The cap swings the arm out sideways. It holds the swing servo and carries the upper arm. Datum: left shoulder centre, arm hanging.

- Servo: output forward on the datum, with a 20 mm horn that reaches the fork's cheek; case 24.7 mm wide, 35 mm fore and aft, from 10.1 above to 35.1 mm below. Two M2 threads in its front, 32.7 mm down, 10.25 mm either side. It runs hot.
- Fork: round cheeks, radius 22 mm, faces 20 mm before and behind, that run on 44 mm wide toward the trunk; hollow of radius 38.5 mm above and on the trunk side; below the cheeks, a wall 31.6 mm from the centre on that side. Swing 0 to 100° outward.
- Roll hub: T-head 29 mm wide and 22 mm fore and aft, 37.5 to 43 mm down, with a 22 mm square neck.
- Upper arm: starts 56 mm down. Its 47 mm collar rises 7.3 mm, with a lug out to radius 27.5 mm. Stop the lug's edge 240° round from the trunk side, by way of the back; 4.9 N m.
- Three 3 mm leads come in from behind on the trunk side, and pass the collar there.
- A rear lid closes the cap.

Keep it light; 30 a year.

I put the lid's joint 11 mm behind the centre, level with the back of the 22 mm hub. Hub and servo then both go in from behind, and the lid shuts them in.

ASA suits a hot servo and a light arm. The skin is 1.8 mm, with solid material round servo and hub. The servo's pocket is 0.06 mm narrower than the case, so it sits without play, and two M2 screws hold it. A window in front lets its heat out.

A flat 19.6 mm ahead of the centre clears the fork's front cheek by 0.4 mm. The edges of this recess are hard stops for the swing.

Round the collar I leave a gallery 60 mm across and 8 mm long for the leads. A block in it meets the lug: 4,900 / 25.9 = 189 N on about 3.2 × 6.9 mm, or 8.6 MPa.

The cap prints with its parting face down, on supports that come out through the open back.

The model, in CadQuery:

```python
"""Left shoulder cap. The origin is the shoulder's centre; X runs down the arm, Y toward the trunk and Z to the back."""

import math
import cadquery as cq

CAP_SEAM = 56
UPPER_TURN = 90  # the elbow's axis stands across the swing's
ARM_AXES = {"shoulder swing": (0, 100), "upper arm roll": (-80, 80)}  # range from a hanging arm
WALL = 2.4
THIN_WALL = 1.6
PLAY = 0.15  # round a part in its pocket
GAP = 0.4  # between links that move on each other
SQUEEZE = 0.06  # servo cases, hub heads and a journal's crush ribs are this much wider than what takes them
LEAD_IN = 0.5
OVERRUN = 2  # degrees from the end of a range to its hard stop
FAR = 300
SCREWS = {"Shell screw": ("TAPPING", 2.9, 13, 5.5, 2.4), "Case screw": ("ISO7045", 2, 8, 4, 1.6)}
SHELL_GRIP = 4.5
CASE_GRIP = 3.5
BOSS_D = 6.4  # across, round the thread
SERVO_X = (-10.1, 35.1)
SERVO_W = 24.7
SERVO_H = 35
HORN_D = 20
HORN_FACE = 20
HORN_PILOT_H = 1.2
CASE_HOLES = [(32.7, -10.25), (32.7, 10.25)]
ROLL_BEARING = (30, 37, 4, 1.2)
ARM_HUB = dict(key=22, head=-18.5, neck=-13, journal=-8)
COLLAR_D = 47
GALLERY_D, GALLERY_L, LEAD_SLOT_W = 60, 8, 5.6  # the leads pass round the collar in here, and on through a curved slot
GALLERY_R = (COLLAR_D + GALLERY_D) / 4
ROLL_LUG_W = 16
ROLL_STOP_W = 15
ROLL_LUGS = {"upper arm roll": 60}  # from the rolling link's own Y toward its Z, on the side away from the leads
CHEEK_R = 22
TONGUE_HALF = HORN_FACE - GAP
CAP_ROWS = [
    (-36.5, -5, 3, -4, 4, 2), (-34, -14, 12, -13, 13, 2), (-28, -24, 22, -23, 23, 2), (-16, -33, 31, -33, 33, 2), (0, -37, 34, -37, 37, 2),
    (22, -38, 30.5, -39, 37, 2.2), (41, -37, 30.5, -39, 35, 2.3), (49, -36, 32.5, -39, 34, 2.3), (56, -35, 33, -39, 33, 2.3)]
CAP_WALL = 1.8
CROWN_SEAM_X, SEAM_W = -17, 0.6  # the seam across the crown is a groove
CAP_SCREWS = [(-24, -10), (-14, 20), (8, -29), (34, -23), (40, 20)]
HINGE_VENT = ((24.4, 35), (-6, 6), (-50, -17))  # opens that servo's case to the air
CAP_LEAD_SLOT = (-26, 26)
LID_Z = ARM_HUB["key"] / 2
ALL = (-FAR, FAR)


def both(half):
    return -half, half


def polar(radius, angle, centre=(0, 0)):
    return centre[0] + radius * math.cos(math.radians(angle)), centre[1] + radius * math.sin(math.radians(angle))


def slab(x, y, z):
    return cq.Workplane("XY", origin=(sum(x) / 2, sum(y) / 2, sum(z) / 2)).box(x[1] - x[0], y[1] - y[0], z[1] - z[0])


def arc_block(x, radii, first, wide):
    """A part of a ring about X; its angles run from Y toward Z."""
    return (
        cq.Workplane("XY")
        .moveTo(x[0], radii[0]).lineTo(x[1], radii[0]).lineTo(x[1], radii[1]).lineTo(x[0], radii[1]).close()
        .revolve(wide, (0, 0, 0), (1, 0, 0))
        .rotate((0, 0, 0), (1, 0, 0), first)
    )


def section(x, y0, y1, z0, z1, n):
    """A rounded outline across X; n is its fullness: 2 is an ellipse, 6 nearly square."""
    count, points = 24, []
    for k in range(count):
        c, s = polar(1, 360 * (k + 0.5) / count)
        r = (abs(c) ** n + abs(s) ** n) ** (-1 / n) / 2
        points.append(cq.Vector(x, (y0 + y1) / 2 + (y1 - y0) * r * c, (z0 + z1) / 2 + (z1 - z0) * r * s))
    return cq.Wire.assembleEdges([cq.Edge.makeSpline(points, periodic=True, parameters=list(range(count + 1)))])


def even(rows, count=18):
    """Rows at even steps, on curves that pass through the given ones and never overshoot them."""
    steps = [math.hypot(b[0] - a[0], max(abs(v - u) for u, v in zip(a[1:5], b[1:5]))) for a, b in zip(rows, rows[1:])]
    rates = [[(v - u) / h for u, v in zip(a, b)] for a, b, h in zip(rows, rows[1:], steps)]
    slopes = [rates[0], *([2 * p * q / (p + q) if p * q > 0 else 0 for p, q in zip(a, b)] for a, b in zip(rates, rates[1:])), rates[-1]]
    out = []
    for i in range(count):
        s, k = i * sum(steps) / (count - 1), 0
        while k < len(steps) - 1 and s > steps[k]:
            s, k = s - steps[k], k + 1
        t, h = s / steps[k], steps[k]
        out.append([(1 + 2 * t) * (1 - t) ** 2 * a + t * (1 - t) ** 2 * h * p + t * t * (3 - 2 * t) * b + t * t * (t - 1) * h * q
                    for a, b, p, q in zip(rows[k], rows[k + 1], slopes[k], slopes[k + 1])])
    return out


def skin(rows, wall=0, count=18):
    """A smooth solid along X through the rows; with a wall, the room inside it."""
    rows = even(rows, count)
    near = [(rows[max(k - 1, 0)], rows[min(k + 1, count - 1)]) for k in range(count)]
    rows = [(r[0], *(r[i] + wall * math.hypot(1, (b[i] - a[i]) / (b[0] - a[0])) * (1 if i % 2 else -1) for i in range(1, 5)), r[5])
            for r, (a, b) in zip(rows, near)]
    return cq.Workplane(obj=cq.Solid.makeLoft([section(*r) for r in rows]))


def cap_form(wall):
    """The cap's outside or, with a wall, its inside."""
    room, last = CHEEK_R + 0.6 + wall, 90 + ARM_AXES["shoulder swing"][1] + OVERRUN
    corner = polar(room, last + 90)
    sweep = (  # the cheeks' sweep; its edges are the hard stops
        cq.Workplane("XY", origin=(0, 0, wall - TONGUE_HALF))
        .moveTo(room, 0)
        .lineTo(room, FAR)
        .lineTo(-FAR, FAR)
        .lineTo(*polar(FAR, last, corner))
        .lineTo(*corner)
        .threePointArc(polar(room, (last + 90 + 360) / 2), (room, 0))
        .close()
        .extrude(-FAR)
    )
    return skin(CAP_ROWS[1:] if wall else CAP_ROWS, wall).cut(sweep)


def servo_pocket():
    """Room for the servo and its horn, with a chamfered mouth at the parting face."""
    x, y = (SERVO_X[0] - PLAY, SERVO_X[1] + PLAY), both((SERVO_W - SQUEEZE) / 2)
    mouth = slab(
        (x[0] - LEAD_IN, x[1] + LEAD_IN), (y[0] - LEAD_IN, y[1] + LEAD_IN), (LID_Z - 1.1, LID_Z + 1.1)
    ).edges("#Z").chamfer(1)
    horn = cq.Workplane("XY").circle(HORN_D / 2 + 0.6).extrude(HORN_FACE + HORN_PILOT_H + GAP, both=True)
    return slab(x, y, both(SERVO_H / 2)).union(mouth).union(horn)


def lead_gallery():
    """The room round the collar, less the two hard stops of the upper arm's roll."""
    gallery = cq.Workplane("YZ", origin=(CAP_SEAM - GALLERY_L, 0, 0)).circle(GALLERY_D / 2).extrude(GALLERY_L + 1)
    low, high = (ROLL_LUGS["upper arm roll"] + UPPER_TURN + limit for limit in ARM_AXES["upper arm roll"])
    reach = ROLL_LUG_W / 2 + OVERRUN
    along, radii = (CAP_SEAM - GALLERY_L - 1, CAP_SEAM + 1), (COLLAR_D / 2 + 2 * GAP, GALLERY_D)
    for first in (low - reach - ROLL_STOP_W, high + reach):
        gallery = gallery.cut(arc_block(along, radii, first, ROLL_STOP_W))
    return gallery


def lead_slot(x, span):
    """Curved slot in the wall of the lead gallery."""
    first, last = span
    middle = (first + last) / 2
    inner, outer = GALLERY_R - LEAD_SLOT_W / 2, GALLERY_R + LEAD_SLOT_W / 2
    return (
        cq.Workplane("YZ", origin=(x, 0, 0))
        .moveTo(*polar(outer, first))
        .threePointArc(polar(outer, middle), polar(outer, last))
        .threePointArc(polar(LEAD_SLOT_W / 2, last + 90, polar(GALLERY_R, last)), polar(inner, last))
        .threePointArc(polar(inner, middle), polar(inner, first))
        .threePointArc(polar(LEAD_SLOT_W / 2, first - 90, polar(GALLERY_R, first)), polar(outer, first))
        .close()
        .extrude(GALLERY_L / 2)
    )


def hub_slot():
    """T-slot for a hub's square neck and head, open to the lid."""
    head, neck, end = (CAP_SEAM + x for x in (ARM_HUB["head"], ARM_HUB["neck"], ARM_HUB["journal"] + GAP))
    z = (-ARM_HUB["key"] / 2, FAR)
    return slab((head, end), both(ARM_HUB["key"] / 2), z).union(slab((head, neck), both(ROLL_BEARING[0] / 2), z))


def shell_screw_holes():
    """At each seat a clearance hole through the grip and a pilot for a tapping screw."""
    _, d, length = SCREWS["Shell screw"][:3]
    clear, pilot = (d + GAP) / 2, round(0.78 * d, 1) / 2
    tool = (
        cq.Workplane("XZ")
        .polyline([(0, 0), (clear, 0), (clear, -SHELL_GRIP - LEAD_IN / 2), (pilot, -SHELL_GRIP - LEAD_IN),
                   (pilot, -length - 1), (0, -length - 1)])
        .close()
        .revolve(360, (0, 0, 0), (0, 1, 0))
        .translate((0, 0, LID_Z + SHELL_GRIP))
        .val()
    )
    return cq.Workplane("XY").pushPoints(CAP_SCREWS).eachpoint(lambda place: tool.moved(place), True)


# The hollow, less what stays solid round the servo, the hub, the gallery and the screws
hub_half = ROLL_BEARING[0] / 2 + WALL
room = (
    cap_form(CAP_WALL)
    .cut(slab((SERVO_X[0] - WALL, FAR), both(SERVO_W / 2 + WALL), ALL))
    .cut(slab((CAP_SEAM + ARM_HUB["head"] - WALL, FAR), both(hub_half), ALL))
    .cut(slab((CAP_SEAM - GALLERY_L - THIN_WALL, FAR), ALL, ALL))
    .cut(cq.Workplane("XY").pushPoints(CAP_SCREWS).circle(BOSS_D / 2).extrude(FAR / 4, both=True))
)

cap = (
    cap_form(0)
    .cut(slab(ALL, ALL, (LID_Z, FAR)))
    .cut(room)
    .cut(servo_pocket())
    .cut(lead_gallery())
    .cut(hub_slot())
    .cut(slab(*HINGE_VENT).edges("|Z").fillet(2))
    .cut(lead_slot(CAP_SEAM - GALLERY_L - WALL, CAP_LEAD_SLOT))
    .cut(shell_screw_holes())
)

# Case screws, driven from the front
case_seats = cq.Workplane("XY", origin=(0, 0, -SERVO_H / 2 - CASE_GRIP)).pushPoints(CASE_HOLES)
cap = (
    cap
    .cut(case_seats.circle((SCREWS["Case screw"][3] + 0.7) / 2).extrude(-60))
    .cut(case_seats.circle((SCREWS["Case screw"][1] + GAP) / 2).extrude(CASE_GRIP + LEAD_IN / 2))
)

# Grooves across the crown and along the lid's seam
grooves = (
    slab((CROWN_SEAM_X, CROWN_SEAM_X + SEAM_W), (-FAR, 0), ALL)
    .union(slab((CAP_ROWS[2][0], CAP_SEAM - 1), (-FAR, 0), (LID_Z - SEAM_W, FAR)))
    .cut(skin(CAP_ROWS[1:], SEAM_W))
)

result = cap.cut(grooves)
```
